We need a cover that closes the arc space of a three-pole 400 V contactor. Sizes are in mm, forward from its seam with the housing or out from the centre.

Poles stand 34 apart. In each, a carrier column, 20.6 x 12, reaches 29 forward; the middle one carries a head, 17 x 8.8, through the front. The cover must also pass over the head's flag, 4 high and out to x = 18.3, and its pip, 1.8 wide and down to y = -5.8. Each column carries a contact bridge, 16 wide, which reaches 33.8 out to both ends and, when open, 14.5 forward.

Both ends of each pole need an arc chute: five plates, 21 x 21 x 1.2, from 27 to 48 out, first at 2 forward, pitch 3; then a baffle, 21.3 square and 1.5 thick.

The housing's troughs are 24.4 wide and 6 deep; along each side wall they deepen to 10 over a length of 21.2 at y = ±23.5. There each side wall also has a notch, 16 long and 6 deep, and at its middle a crest, 20 long and 3 high. A sleeve, 7 across and 3 high, rings each cover screw, and a fin, 5.9 thick, rises 22 at y = 0 from x = 10.75 to 19.55. In each trough lie two arc runners, 16 wide, which rise to 1 behind the seam and end 46 out. Terminal blocks stand 99.6 apart, with 1.5 barriers at x ±19.1 reaching in to 47; the cover must draw out forward between them.

The front plate seats at 35.5, and two 4.2 screws pass at ±(17, 26). It must go on one way up only: its pin, 7 across at (32, 26), reaches back to 23.5. Expect arc gas and an 8 kV impulse. Yearly need: 30,000.

The arc plates go in from the two ends, so two straight mould slides can form the chutes and their slots together. The part is compression moulded in BMC, which doesn't melt beside an arc.

Each chute is 18.6 mm wide and its slots 21.2 mm, so a plate is held 1.2 mm deep on each side. A shoulder stops it 27 mm from the centre. The baffle's seat is 21.2 mm square, 0.1 mm less than the baffle, which presses in and shuts the plates in their slots.

The ends are parallel and 99.5 mm apart, so the cover slides out between the terminal blocks. The grooves for their barriers are open to the rear for the same reason.

Skirts 1.5 mm thick run along both sides of each pole and lap 5.7 mm into the housing's troughs, which lengthens the path through the seam. The 12.8 mm between neighbouring chambers is cored to leave two walls of 3.4 mm.

The part in CadQuery (millimetres):

```python
"""Arc cover: x across, y up, z forward from the panel; the seam with the housing is at z = 75."""

from math import radians, tan
import cadquery as cq

DRAFT, WALL, PLAY, SLIP = 0.5, 2.5, 0.3, 0.1  # PLAY and SLIP: a side, for running and for slip fits
SIDES = (1, -1)
POLE_PITCH = 34
POLES = (-POLE_PITCH, 0, POLE_PITCH)
PARTITIONS = (-POLE_PITCH / 2, POLE_PITCH / 2)
PLINTH_Z = 14
BODY = (96.4, 100.6)
COVER_SCREW_Y = 26
COVER_SCREWS = [(s * POLE_PITCH / 2, s * COVER_SCREW_Y) for s in SIDES]
BAR_Z = 64
SEAM_Z = 75
COVER_Z = 110.5
SEAM_RAMP, SEAM_TAB_Y, SEAM_TAB, SEAM_CREST = 2, 23.5, (16, -6), (20, 3)
THICK_WALL = 3
SKIRT, TAB_LAP, SLEEVE_D, SLEEVE_H = 1.5, (21, 4), 7, 3
CHAMBER_W, CHUTE_W, ROOF_Z, END_WALL = 21.2, 18.6, 94, 5.5
HOLLOW_W = 6
HOLLOW_Z = 65
BAR_T = 5
SCREW_HOLE = 4.5
BAR_TOP = BAR_Z + BAR_T
RUNNER_END = 46
ARC_PLATE, ARC_T, ARC_Y, ARC_Z, ARC_PITCH, ARC_COUNT = (21, 21), 1.2, 27, 77, 3, 5
SILL_Z = SEAM_Z - 1
SILL_H = 2.8
COLUMN = (20.6, 12)
SKIN = 2
CUP_D = 9
CUP_Z = 104
HEAD = (17, 8.8)
PIP_NOTCH = (2.6, 4.4)
FLAG_SLOT = (19.7, 6.2)
POLARISER_D = 7
POLARISER_AT = (32, 26)
BARRIER_X = 19.1
BARRIER_T = 1.5
BARRIER_Y = 47
BARRIER_END = 108
MIDDLE = [(0, 0)]
UPWARD = cq.Plane(origin=(0, 0, 0), xDir=(-1, 0, 0), normal=(0, 1, 0))
SEAM_X = POLE_PITCH + CHAMBER_W / 2 + SKIRT
BAFFLE_Y = ARC_Y + ARC_PLATE[1] + SLIP


def pad(size, places, start, end, radius=0, plane="XY", draft=DRAFT):
    """Rectangles (w, h) or circles (d), sketched at start and extruded to end; they narrow by the draft."""
    outline = cq.Workplane(plane).workplane(offset=start).pushPoints(places)
    if not isinstance(size, tuple):
        outline = outline.circle(size / 2)
    elif radius:
        outline = outline.placeSketch(cq.Sketch().rect(*size).vertices().fillet(radius))
    else:
        outline = outline.rect(*size)
    return outline.extrude(end - start, taper=draft)


def prism(corners, plane, width, offset=0):
    """A polygon, extruded to both sides of its plane."""
    return cq.Workplane(plane).workplane(offset=offset).polyline(corners).close().extrude(width / 2, both=True)


def mirrored(half):
    """A whole outline from its right half."""
    return half + [(-x, y) for x, y in reversed(half) if x]


def grown(size, by):
    return (size[0] + 2 * by, size[1] + 2 * by)


def four(x, y):
    return [(a * x, b * y) for a in SIDES for b in SIDES]


def at_poles(*levels):
    return [(x, level) for x in POLES for level in levels]


def body_at(z):
    """Housing, arc cover and front plate share one drafted outline."""
    return grown(BODY, -(z - PLINTH_Z) * tan(radians(DRAFT)))


def seam_tooth(size, y):
    half, rise = size[0] / 2, size[1]
    return [(y + along, z) for along, z in mirrored([(half, SEAM_Z), (half - SEAM_RAMP, SEAM_Z + rise)])]


def seam_teeth(size, middles, inner):
    """Steps of the seam between housing and arc cover, on both side walls from x = inner outward."""
    teeth = cq.Workplane()
    for side in SIDES:
        for y in middles:
            tooth = prism(seam_tooth(size, y), "YZ", 2 * WALL, side * (inner + WALL))
            teeth = teeth.add(tooth.val())
    return pad(BODY, MIDDLE, PLINTH_Z, COVER_Z).intersect(teeth.combine())


def chute_mouths(side):
    """Three arc chutes, open to one end of the cover: a slot for each plate, a seat for the baffle, grooves for the barriers."""
    start = side * BODY[1] / 2

    def opening(width, places, top, end, draft=DRAFT):
        middles = [(x, (top + SILL_Z) / 2) for x in places]
        return pad((width, top - SILL_Z), middles, start, side * end, plane=UPWARD, draft=draft)

    levels = [ARC_Z + k * ARC_PITCH + ARC_T / 2 for k in range(ARC_COUNT)]
    return (
        opening(CHUTE_W, POLES, ROOF_Z, ARC_Y - SKIN)
        .union(opening(CHAMBER_W, POLES, SILL_Z + CHAMBER_W, BAFFLE_Y, draft=0))
        .union(opening(BARRIER_T + PLAY, (BARRIER_X, -BARRIER_X), BARRIER_END + PLAY, BARRIER_Y - PLAY))
        .union(pad(grown((ARC_PLATE[0], ARC_T), SLIP), at_poles(*levels), start, side * ARC_Y, plane=UPWARD, draft=0))
    )


def pole_chambers():
    """Room for each bridge and column, for the head's flag and pip, and for the housing's sleeves and crest."""
    chambers = (
        pad((CHAMBER_W, 2 * (ARC_Y - SKIN) + 1), at_poles(0), SEAM_Z, ROOF_Z - 0.5)
        .union(pad(grown(COLUMN, SLIP), at_poles(0), ROOF_Z - 0.5, COVER_Z - THICK_WALL))
        .union(pad(FLAG_SLOT, [(FLAG_SLOT[0] / 2, 0)], HOLLOW_Z, COVER_Z))
        .union(pad(grown(PIP_NOTCH, 0.4), [(0, -HEAD[1] / 2)], ROOF_Z - 0.5, COVER_Z))
        .union(pad(SLEEVE_D + 0.5, COVER_SCREWS, SEAM_Z, SEAM_Z + SLEEVE_H + PLAY))
    )
    for side in SIDES:
        chambers = chambers.union(prism(seam_tooth(SEAM_CREST, 0), "YZ", 2 * WALL, side * (SEAM_X + WALL)))
    return chambers


# Its ends are parallel, so that it draws out between the terminal blocks
cover = prism(mirrored([(body_at(z)[0] / 2, z) for z in (SEAM_Z, COVER_Z)]), "XZ", body_at(SEAM_Z)[1])

# Cored from the front, under the front plate
width, height = body_at(COVER_Z)[0] - 2 * WALL, body_at(COVER_Z)[1] - 2 * END_WALL
tower = COLUMN[1] / 2 + THICK_WALL
cores = [(0, s * (height / 2 + tower) / 2) for s in SIDES]
cover = (
    cover.cut(pad((width, height / 2 - tower), cores, COVER_Z, ROOF_Z + THICK_WALL, 2))
    .cut(pad((HOLLOW_W, height - 2), [(x, 0) for x in PARTITIONS], COVER_Z, SEAM_Z + THICK_WALL, 1))
    .union(pad(grown((HOLLOW_W, FLAG_SLOT[1]), WALL), [(PARTITIONS[1], 0)], SEAM_Z + THICK_WALL, COVER_Z))
    .union(pad(CUP_D + 2, COVER_SCREWS, SEAM_Z + THICK_WALL, CUP_Z - SKIN))
    .cut(pad(SCREW_HOLE + 0.5, COVER_SCREWS, CUP_Z - SKIN, SEAM_Z))
)

# A front plate that is upside down stands on this post before it can press the head in
cover = cover.union(pad(POLARISER_D, [(-POLARISER_AT[0], -POLARISER_AT[1])], ROOF_Z + THICK_WALL, COVER_Z))

# Skirts lap the seam from end to end on both sides of each pole
skirts = [(x + s * (CHAMBER_W + SKIRT) / 2, 0) for x in POLES for s in SIDES]
cover = (
    cover.union(pad((SKIRT, body_at(SEAM_Z)[1]), skirts, SEAM_Z, BAR_TOP + PLAY))
    .union(pad((SKIRT, TAB_LAP[0]), four(SEAM_X - SKIRT / 2, SEAM_TAB_Y), SEAM_Z, BAR_TOP - TAB_LAP[1] + PLAY))
    .union(seam_teeth(SEAM_TAB, [SEAM_TAB_Y, -SEAM_TAB_Y], SEAM_X - SKIRT / 2))
)

# A sill ties each pair of skirts and closes the frame round the baffle
inner, outer = RUNNER_END + 2 * PLAY, body_at(SEAM_Z)[1] / 2
sills = at_poles(*[s * (inner + outer) / 2 for s in SIDES])
cover = cover.union(pad((CHAMBER_W + SKIRT, outer - inner), sills, SEAM_Z, SILL_Z - SILL_H))

cover = cover.cut(pole_chambers())
for side in SIDES:
    cover = cover.cut(chute_mouths(side))
cover = cover.cut(pad(grown(HEAD, 3 * PLAY), MIDDLE, COVER_Z, COVER_Z - THICK_WALL))

result = cover
```
